Behind the shoulders of a humanoid robot, a cover closes the upper trunk and lets in cooling air. Measure from the middle between the hips: y back, z up. It fixes to a frame plate at y = 54, with M3 threads at (x, z) = (±112, 290) and (±62, 372), and meets the chest cover at y = -9 and the waist at z = 254. A battery cradle 183 wide goes in through it, up to z = 347, with cables above that to z = 364; a separate cover 212 wide hides this opening, and two of its posts, 9 square, pass through it to the frame plate at (±94, 344). Two lifting posts, 20 square, rise at x = ±97, y = 20. The neck is 78 across, and a collar panel round it reaches back to y = 26. Each shoulder's ring starts 71 short of the shoulder centre (x = ±214, z = 360), along an axis raised by 15°. The fans draw 6 litres a second through the trunk, partly here. Build 50 a year.

So many openings in a curved skin would need a mould with slides, which 50 covers a year can't repay. Printed in PA12 they cost nothing extra, so the cover is one piece with a 2.5 mm wall, painted white.

Four posts of 10 mm stand on the frame plate, with the M3 heads deep in their wells. The battery opening is 202 wide and ends at z = 368, which passes cradle, cables and the cover's posts, 197 across, and stays hidden under the 212 mm cover. The lifting posts get holes 22 square, so the eyes go in with the skin on. For air there are two columns of eight slots, 24 × 3, about 11 cm² in all. Where the shoulder opening cuts the skin aslant, I trim the edge to a narrow land, because a feather edge would chip.

CAD program (CadQuery, mm):

```python
"""Back."""

import math
import cadquery as cq

SHOULDER_X, SHOULDER_Z, SHOULDER_RISE = 214, 360, 15
CLEAR = 3.4
SINK = 6  # counterbore
WALL = 2.5
SEAM = 0.6
NECK_D = 78
FRAME_Y = 46
FRAME_T = 8
LIFT_AT = (97, 20)
LIFT_WIDTH = 20
BACK_POSTS = [(-112, 290), (112, 290), (-62, 372), (62, 372)]
BACK_VENT, BACK_VENT_AT, BACK_VENT_PITCH, BACK_VENT_N = (24, 3), (127, 304), 7, 8
TRUNK = ((90, 151, -102, 93, 3.2), (112, 157, -112, 98, 3.2), (185, 156, -117, 100, 3.2), (225, 151, -118, 100, 3), (258, 158, -120, 102, (2.8, 3)),
         (288, 171, -121, 103, (2.6, 3)), (340, 168, -118, 102, (2.6, 3)), (385, 155, -102, 94, (2.6, 3)), (411, 138, -78, 76, (2.6, 2.8)),
         (424, 108, -46, 48, 2.6))
FAR = 500
RING_FROM, RING_TO, FRAME_OUT, BACK_SEAM = -71, -59.5, FRAME_Y + FRAME_T, -9
COLLAR = ((0, 296), (66, 338), (76, 400), (88, 440))
CHEST_HEM_TOP = 254
BACK_LAND = ((40, -63), (53.5, -57), (60.5, -24), (40, -24))


def both_sides(*corners):
    """The corners of a symmetric outline from those on its +u side."""
    return [*corners, *((-u, v) for u, v in corners[::-1] if u)]


def section(z, half, low, high, n_low, n_high):
    """The outline across z. A fullness of 2 is an ellipse, 6 nearly a rectangle."""
    mid, edges, count = (low + high) / 2, [], 14
    for rise, n in ((high - mid, n_high), (low - mid, n_low)):
        turns = [k * math.pi / 200 for k in range(201)]
        fine = [(half * math.copysign(abs(round(math.cos(t), 9)) ** (2 / n), math.cos(t)), mid + rise * abs(round(math.sin(t), 9)) ** (2 / n)) for t in turns]
        run = [0]
        for a, b in zip(fine, fine[1:]):
            run.append(run[-1] + math.dist(a, b))
        points = []
        for k in range(count + 1):
            s = run[-1] * k / count
            i = min(sum(r <= s for r in run) - 1, len(run) - 2)
            x, y = (a + (b - a) * (s - run[i]) / (run[i + 1] - run[i]) for a, b in zip(fine[i], fine[i + 1]))
            points.append(cq.Vector(x, y, z))
        ways = [cq.Vector(0, way * math.copysign(run[-1] / count, rise), 0) for way in (1, -1)]
        edges.append(cq.Edge.makeSpline(points, ways, parameters=list(range(count + 1)), scale=False))
    return cq.Wire.assembleEdges(edges)


def even(rows):
    """Rows at even steps, on curves that pass through the given ones and never overshoot them."""
    steps = [math.hypot(b[0] - a[0], max(abs(v - u) for u, v in zip(a[1:4], b[1:4]))) for a, b in zip(rows, rows[1:])]
    rates = [[(v - u) / h for u, v in zip(a, b)] for a, b, h in zip(rows, rows[1:], steps)]
    slopes = [rates[0], *([2 * p * q / (p + q) if p * q > 0 else 0 for p, q in zip(a, b)] for a, b in zip(rates, rates[1:])), rates[-1]]
    out, count = [], min(2 * len(rows) + 2, 26)
    for i in range(count):
        s, k = i * sum(steps) / (count - 1), 0
        while k < len(steps) - 1 and s > steps[k]:
            s, k = s - steps[k], k + 1
        t, h = s / steps[k], steps[k]
        out.append([(1 + 2 * t) * (1 - t) ** 2 * a + t * (1 - t) ** 2 * h * p + t * t * (3 - 2 * t) * b + t * t * (t - 1) * h * q
                    for a, b, p, q in zip(rows[k], rows[k + 1], slopes[k], slopes[k + 1])])
    return out


def trunk(inset):
    """A smooth solid along z through the trunk's rows, its surface moved in by inset, with flat ends."""
    rows = even([(*r[:4], *(r[4] if isinstance(r[4], tuple) else (r[4], r[4]))) for r in TRUNK])
    moved = []
    for k, (z, half, low, high, *n) in enumerate(rows):
        a, b = rows[max(k - 1, 0)], rows[min(k + 1, len(rows) - 1)]
        dz, dw, dh = b[0] - a[0], b[1] - a[1], (b[3] - b[2] - a[3] + a[2]) / 2
        along = inset * dh / math.hypot(dz, dh)  # each row steps along the surface's normal, and narrows to suit its own slope
        across = lambda d: (inset * math.hypot(dz, d) - along * d) / dz
        moved.append([z + along, half - across(dw), low + across(a[2] - b[2]), high - across(b[3] - a[3]), *n])
    if inset:
        for k, way in ((0, 1), (-1, -1)):
            near, z = moved[k + way], rows[k][0] + way * inset
            moved[k] = [v + (w - v) * (z - moved[k][0]) / (near[0] - moved[k][0]) for v, w in zip(moved[k], near)]
    return cq.Workplane(obj=cq.Solid.makeLoft([section(*r) for r in moved]))


def at_shoulders(tool):
    """Places a tool at the left shoulder's centre, x along its pitch axis, and mirrors it to the right."""
    left = tool.rotate((0, 0, 0), (0, 1, 0), -SHOULDER_RISE).translate((SHOULDER_X, 0, SHOULDER_Z))
    return left.mirror("YZ", union=True)


def neck_dish(grow):
    return (
        cq.Workplane("XZ", origin=(0, -8, 0))
        .polyline([(0, 397 - grow), (52 + grow, 397 - grow), (72 + grow, 432), (0, 432)])
        .close()
        .revolve(360, (0, 0), (0, 1))
        .faces("<Z").edges().fillet(14 + grow)
    )


def collar_field(grow):
    return (
        cq.Workplane("XZ", origin=(0, 26 + grow, 0))
        .polyline(both_sides(*[(x + grow * bool(x), z - grow) for x, z in COLLAR]))
        .close()
        .extrude(FAR)
        .edges("|Y").filter(lambda e: e.Center().z < 340).fillet(60)
        .edges("|Y").filter(lambda e: 399 < e.Center().z < 400.5).fillet(80)
    )


def trunk_wall():
    """A wall between two bodies, with posts left standing inside it, less its openings."""
    posts = cq.Workplane("XZ", origin=(0, FRAME_OUT, 0)).pushPoints(BACK_POSTS).circle(5).extrude(FRAME_OUT - FAR)
    start = RING_FROM - 0.3
    beyond_shoulders = at_shoulders(cq.Workplane("YZ", origin=(start, 0, 0)).rect(300, 300).extrude(60 - start))
    outer = trunk(0).cut(neck_dish(0))
    inner = trunk(WALL).cut(neck_dish(WALL)).cut(posts)
    return outer.cut(inner).cut(beyond_shoulders)


def pack_room():
    return (
        cq.Workplane("XZ", origin=(0, 62, 0))
        .center(0, 248)
        .rect(202, 240)
        .extrude(62 - FAR)
        .edges("|Y").fillet(30)
    )


def make_back():
    seam = BACK_SEAM + SEAM / 2
    room = cq.Workplane("XY").box(400, FAR - seam, 450 - CHEST_HEM_TOP, centered=(True, False, False)).translate((0, seam, CHEST_HEM_TOP))
    back = trunk_wall().intersect(room)

    neck = cq.Workplane("XY", origin=(0, 0, 380)).circle((NECK_D + 3) / 2).extrude(60)
    back = back.cut(neck).cut(collar_field(SEAM)).cut(pack_room())

    # the screw's head sits 2 above the post's foot
    holes = cq.Workplane("XZ", origin=(0, FRAME_OUT - 1, 0)).pushPoints(BACK_POSTS).circle(CLEAR / 2).extrude(-4)
    sinks = cq.Workplane("XZ", origin=(0, FRAME_OUT + 2, 0)).pushPoints(BACK_POSTS).circle(SINK / 2 + 0.1).extrude(FRAME_OUT + 2 - 150)
    back = back.cut(holes).cut(sinks)

    lifts = cq.Workplane("XY", origin=(0, 0, 400)).pushPoints(both_sides(LIFT_AT)).rect(LIFT_WIDTH + 2, LIFT_WIDTH + 2).extrude(40)
    back = back.cut(lifts)

    slots = both_sides(*[(BACK_VENT_AT[0], BACK_VENT_AT[1] + k * BACK_VENT_PITCH) for k in range(BACK_VENT_N)])
    vents = cq.Workplane("XZ", origin=(0, FRAME_OUT, 0)).pushPoints(slots).slot2D(*BACK_VENT).extrude(FRAME_OUT - FAR)
    back = back.cut(vents)

    start = RING_FROM - 2 * WALL
    land = (
        cq.Workplane("YZ", origin=(start, 0, 0))
        .polyline(BACK_LAND)
        .close()
        .extrude(RING_TO - start)
        .edges("|X").filter(lambda e: abs(e.Center().y - 53.5) < 0.1).fillet(22)
    )
    return back.cut(at_shoulders(land))


result = make_back()
```
